This block joins grip and barrel of a handheld laser welding head and houses its steering mirror. Datum: centre of the mirror's reflecting face; x back, y across, z up. The grip descends 60° below x: u along it, v square to it, backward. Millimetres.

- Barrel, x −17: 33 square, z −18 to 15; spigot 19.96×1.5; M2.5×50 screws from behind, (±8.4,10), (±10,−8.5); Ø2 lead (−14.5,1).
- Grip, u 34: M2.5 (±6.8,±6.8); Ø2.5 dowels y ±10.
- Water/gas/water: y −10/0/10, z −14.3, v −15.5; O-rings 3×1.5; 10 bar.
- Beam 14.5; mirror sweeps Ø18.8; its set screw: x 16, from −y.
- Motor Ø14.3, front x 20. Rear face x 32.5: clamp M2.5 (10.5,0), (4,9.3); cap M2 (±13,11.7).
- Lens lid, z 13.5: M2.5 (−14.8,±11.8).
- Trigger, v −20: M2 u 15.7, y ±5; leads u 21, y −5.
- Side cover, y −16.5, hollow 2.6: M2 (x,z) (29.7,6.6), (−5,−5.5), (9,−11.6); Ø4.4 bundle of the motor cable's ten cores.

Nozzle push 30 N. 1,500 yearly.

Everything is located from the mirror, so one solid piece carries the motor seat, the barrel face and the grip face. I mill it from 6061-T6 billet and anodise it. The aluminium also carries the heat of light that leaks through the mirror to the water.

The mirror chamber is 20 mm in diameter, 0.6 mm clear of the sweeping mirror all round. Behind it a 1 mm web with a 10 mm hole lets the shaft through and gives the motor a shoulder. The motor sits 12.5 mm deep in its seat.

Each passage is two straight 3 mm drillings, one from each joint face, that meet at the bend. No plugs are needed. Recesses 1.1 mm deep squeeze the 1.5 mm O-ring cord.

The tie-screw holes are drilled from both ends, which halves the drill's reach. The cable duct is 2.5 mm deep. With the cover's hollow that makes 5.1 mm for the 4.4 mm bundle of cores; the cable's 5.7 mm jacket would not fit, and ends in the grip. The trigger leads turn into the duct through two holes that meet. A tapped side hole admits the key to the mirror's set screw and is plugged afterwards.

The part in FreeCAD (millimetres):

```python
"""Head block."""

import FreeCAD as App
import Part
from FreeCAD import Vector
from math import cos, radians, sin, tan

WIDTH = 33
TOP, BOTTOM, EDGE_R = 15, -18, 4
SIDE, MID = WIDTH / 2, (TOP + BOTTOM) / 2
HEAD_X = -17
CAP_X = 32.5
GRIP_ANGLE = 60
GRIP_U = 34
GRIP_FRONT = -20
STUB_BACK = 16
BEAM_D = 14.5
CHAMBER_D = 20
CHAMBER_END = 19
MOTOR_X = 20
MOTOR_D = 14.3
HOLDER_SCREW_X = 16
LINE_D = 3
LINE_YS = (-10, 0, 10)
LINE_Z = -14.3
LINE_V = -15.5
RECESS_D = 6.2
RECESS_T = 1.1
CONTACT_D, CONTACT_Y, CONTACT_Z, CONTACT_EXIT = 2, -14.5, 1, -9.5
LEAD_U, LEAD_Y, LEAD_V = 21, -5, -9.5
DUCT_SINK = 2.5
DUCT_FRONT = -12
DUCT_TOP = 3.6
DUCT_BOTTOM = -7.5
GROOVE_X = 22
DUCT_FLOOR, CLAMP_FLAT = DUCT_SINK - SIDE, -9.5
TIE_AT, TIE_SINK = [(-8.4, 10), (8.4, 10), (-10, -8.5), (10, -8.5)], 4.5
CAP_AT = [(-13, 11.7), (13, 11.7)]
CLAMP_AT = [(10.5, 0), (4, 9.3)]
GRIP_AT = [(y, v) for y in (-6.8, 6.8) for v in (-6.8, 6.8)]
DOWEL_AT = [(-10, 0), (10, 0)]
LID_T = 1.5
LID_END = -12.5
LID_Z = TOP - LID_T
LID_SCREW_X = -14.8
LID_SCREW_YS = (-11.8, 11.8)
INSERT_D = 5
CABLE_BACK = -0.5
TRIGGER_U = 30
TRIGGER_AT = [(x, y) for x in (-14.3, 11.2) for y in (-5, 5)]
X, Y, Z = Vector(1, 0, 0), Vector(0, 1, 0), Vector(0, 0, 1)
SLANT = App.Placement(Vector(), App.Rotation(Y, GRIP_ANGLE))
XY = App.Placement()
XZ = App.Placement(Vector(), App.Rotation(X, 90))  # normal -y
PITCH = {2: 0.4, 2.5: 0.45, 3: 0.5, 4: 0.7, INSERT_D: 0.5, 6: 1}


def spot(frame, x=0, y=0, z=0):
    return frame.multVec(Vector(x, y, z))


def side_view(frame, x, z, radius=0):
    """A corner given in a slanted frame, as seen from the side."""
    p = spot(frame, x, 0, z)
    return p.x, p.z, radius


def across(x, places, frame=App.Placement()):
    return [spot(frame, x, y, z) for y, z in places]


def box(a0, a1, b0, b1, radius=0):
    return [(a0, b0, radius), (a1, b0, radius), (a1, b1, radius), (a0, b1, radius)]


def outline(corners, level):
    """A face with rounded corners (a, b, radius)."""
    points = [Vector(a, b, level) for a, b, _ in corners]
    stops, arcs = [], []
    for i, corner in enumerate(points):
        radius = corners[i][2]
        if not radius:
            stops.append((corner, corner))
            arcs.append(None)
            continue
        before = (points[i - 1] - corner).normalize()
        after = (points[(i + 1) % len(points)] - corner).normalize()
        half = before.getAngle(after) / 2
        start = corner + before * (radius / tan(half))
        end = corner + after * (radius / tan(half))
        middle = corner + (before + after).normalize() * (radius / sin(half) - radius)
        stops.append((start, end))
        arcs.append(Part.Arc(start, middle, end).toShape())
    edges = []
    for i, arc in enumerate(arcs):
        edges.append(Part.LineSegment(stops[i - 1][1], stops[i][0]).toShape())
        if arc:
            edges.append(arc)
    return Part.Face(Part.Wire(edges))


def pad(plane, corners, start, end):
    """Corners (a, b, radius), extruded from start to end along the plane's normal."""
    solid = outline(corners, start).extrude(Vector(0, 0, end - start))
    solid.Placement = plane
    return solid


def spin(points):
    """Revolves (x, diameter) points about the x axis."""
    corners = [Vector(x, d / 2, 0) for x, d in points]
    face = Part.Face(Part.makePolygon(corners + corners[:1]))
    return face.revolve(Vector(0, 0, 0), X, 360)


def pilot(d, depth, kind):
    """Diameter and depth of the drill that goes before a tap or reamer."""
    if "tap" in kind:
        return d - PITCH[d], depth + 1.8 * PITCH[d]
    if kind == "ream":
        return round(d - 0.2, 1), depth + 0.6
    return d, depth


def drill(spots, way, d, depth, kind="drill"):  # drill, flat, bore, ream, tap, flat tap, sink
    core, deep = pilot(d, depth, kind)
    point = 0 if kind in ("flat", "flat tap", "bore") else core / 2 * tan(radians(20))
    mouth = [(0, d), (depth, d)]
    if kind == "sink":
        mouth = [(0, d + 2.3), (1.15, d), (deep, d)]
    steps = mouth + ([(depth, core), (deep, core)] if core < d else [])
    tools = []
    for p in spots:
        tool = spin([(0, 0), *steps, (deep + point, 0)])
        tool.Placement = App.Placement(Vector(p), App.Rotation(X, way))
        tools.append(tool)
    return tools


def side_edges(part, keep):
    return [e for e in part.Edges if abs(abs(e.CenterOfMass.y) - SIDE) < 0.01 and keep(e.CenterOfMass)]


def v_at_z(v, z, radius=0):
    """The corner where a line along the grip crosses the level z."""
    return (v - z * cos(radians(GRIP_ANGLE))) / sin(radians(GRIP_ANGLE)), z, radius


DOWN_GRIP, TO_BACK = SLANT.Rotation.multVec(X), SLANT.Rotation.multVec(Z)
BEND_X = v_at_z(LINE_V, LINE_Z)[0]
BEND_U = Vector(BEND_X, 0, LINE_Z).dot(DOWN_GRIP)
BARREL_LINES = [(y, LINE_Z) for y in LINE_YS]
GRIP_LINES = [(y, LINE_V) for y in LINE_YS]
COVER_AT_HEAD = [(29.7, 6.6), (-5, -5.5), side_view(SLANT, 14.5, 2)[:2]]
HEAD_SIDE = pad(XZ, [
    (HEAD_X, TOP, 0), (HEAD_X, BOTTOM, 0), v_at_z(GRIP_FRONT, BOTTOM, 6.5), side_view(SLANT, GRIP_U, GRIP_FRONT),
    side_view(SLANT, GRIP_U, STUB_BACK), v_at_z(STUB_BACK, BOTTOM, 2.05), (CAP_X, BOTTOM, 0), (CAP_X, TOP, 0)], -SIDE, SIDE)
HEAD_RECESS = pad(XY, box(HEAD_X - 5, LID_END + 0.1, -SIDE - 4, SIDE + 4), LID_Z, TOP)
DUCT_NOSE = [(-11.4, DUCT_TOP, 1.6), (-11.4, -2.5, 1.6), (-1.8, -2.5, 1.5), side_view(SLANT, 6.5, -3.5, 1.5), side_view(SLANT, 10, DUCT_FRONT, 1.6)]
DUCT_KNEE = v_at_z(CABLE_BACK, DUCT_BOTTOM, 3)
HEAD_DUCT = pad(XZ, [*DUCT_NOSE, side_view(SLANT, GRIP_U + 3, DUCT_FRONT, 1.6), side_view(SLANT, GRIP_U + 3, CABLE_BACK, 1.6), DUCT_KNEE,
                     (GROOVE_X + 3, DUCT_BOTTOM, 1.6), (GROOVE_X + 3, DUCT_TOP, 1.6)], -DUCT_FLOOR, SIDE)
MOTOR_GROOVE = pad(XZ, box(GROOVE_X, CAP_X + 4, MID - 3, MID + 3, 2.1), -CLAMP_FLAT, SIDE)
HEAD_FRONT_HOLES = {
    "mirror chamber": drill([(HEAD_X, 0, 0)], X, CHAMBER_D, CHAMBER_END - HEAD_X, "bore"),
    "shaft": drill([(CHAMBER_END, 0, 0)], X, 10, 2, "flat"),
    "O-ring recesses": drill(across(HEAD_X, BARREL_LINES), X, RECESS_D, RECESS_T, "flat"),
    "water and gas": drill(across(HEAD_X, BARREL_LINES), X, LINE_D, BEND_X - HEAD_X + 0.9),
    "tie screws": drill(across(HEAD_X, TIE_AT), X, 2.7, 25),
    "contact wire": drill([(HEAD_X, CONTACT_Y, CONTACT_Z)], X, CONTACT_D, CONTACT_EXIT - HEAD_X)}
HEAD_BACK_HOLES = {
    "motor seat": drill([(CAP_X, 0, 0)], -X, MOTOR_D + 0.02, CAP_X - MOTOR_X, "bore"),
    "tie screw heads": drill(across(CAP_X, TIE_AT), -X, 4.8, TIE_SINK, "flat"),
    "tie screws": drill(across(CAP_X, TIE_AT), -X, 2.7, 26),
    "cap screws": drill(across(CAP_X, CAP_AT), -X, 2, 6.2, "tap"),
    "clamp screws": drill(across(CAP_X, CLAMP_AT), -X, 2.5, 5.8, "tap")}
HEAD_STUB_HOLES = {
    "beam": drill([spot(SLANT, GRIP_U)], -DOWN_GRIP, BEAM_D, 30, "flat"),
    "O-ring recesses": drill(across(GRIP_U, GRIP_LINES, SLANT), -DOWN_GRIP, RECESS_D, RECESS_T, "flat"),
    "water and gas": drill(across(GRIP_U, GRIP_LINES, SLANT), -DOWN_GRIP, LINE_D, GRIP_U - BEND_U + 0.9),
    "grip screws": drill(across(GRIP_U, GRIP_AT, SLANT), -DOWN_GRIP, 2.5, 6.8, "tap"),
    "dowels": drill(across(GRIP_U, DOWEL_AT, SLANT), -DOWN_GRIP, 2.48, 4, "ream")}
HEAD_SIDE_HOLES = {
    "cover screws": drill([(x, -SIDE, z) for x, z in COVER_AT_HEAD], Y, 2, 5.2, "tap"),
    "key to the mirror holder": drill([(HOLDER_SCREW_X, DUCT_FLOOR, 0)], Y, 4, 6, "tap"),
    "trigger wires": drill([spot(SLANT, LEAD_U, DUCT_FLOOR, LEAD_V)], Y, 4, LEAD_Y - DUCT_FLOOR + 1)}
HEAD_TOP_HOLES = {"lid screws": drill([(LID_SCREW_X, y, LID_Z) for y in LID_SCREW_YS], -Z, 2.5, 5.4, "tap")}
HEAD_TRIGGER_HOLES = {
    "trigger screws": drill([spot(SLANT, TRIGGER_U + x, y, GRIP_FRONT) for x, y in TRIGGER_AT[:2]], TO_BACK, 2, 4.6, "tap"),
    "trigger wires": drill([spot(SLANT, LEAD_U, LEAD_Y, GRIP_FRONT)], TO_BACK, 3, LEAD_V - GRIP_FRONT + 0.5, "sink")}  # its mouth clears the solder pads of the trigger's circuit board

ends = lambda c: min(abs(c.x - HEAD_X), abs(c.x - CAP_X), abs(c.dot(DOWN_GRIP) - GRIP_U)) < 0.01
head = HEAD_SIDE.makeFillet(EDGE_R, side_edges(HEAD_SIDE, lambda c: not ends(c)))
for pocket in (HEAD_RECESS, HEAD_DUCT, MOTOR_GROOVE):
    head = head.cut(pocket)
for holes in (HEAD_FRONT_HOLES, HEAD_BACK_HOLES, HEAD_STUB_HOLES, HEAD_SIDE_HOLES, HEAD_TOP_HOLES, HEAD_TRIGGER_HOLES):
    for tools in holes.values():
        for tool in tools:
            head = head.cut(tool)

result = head.removeSplitter()
Part.show(result)
```
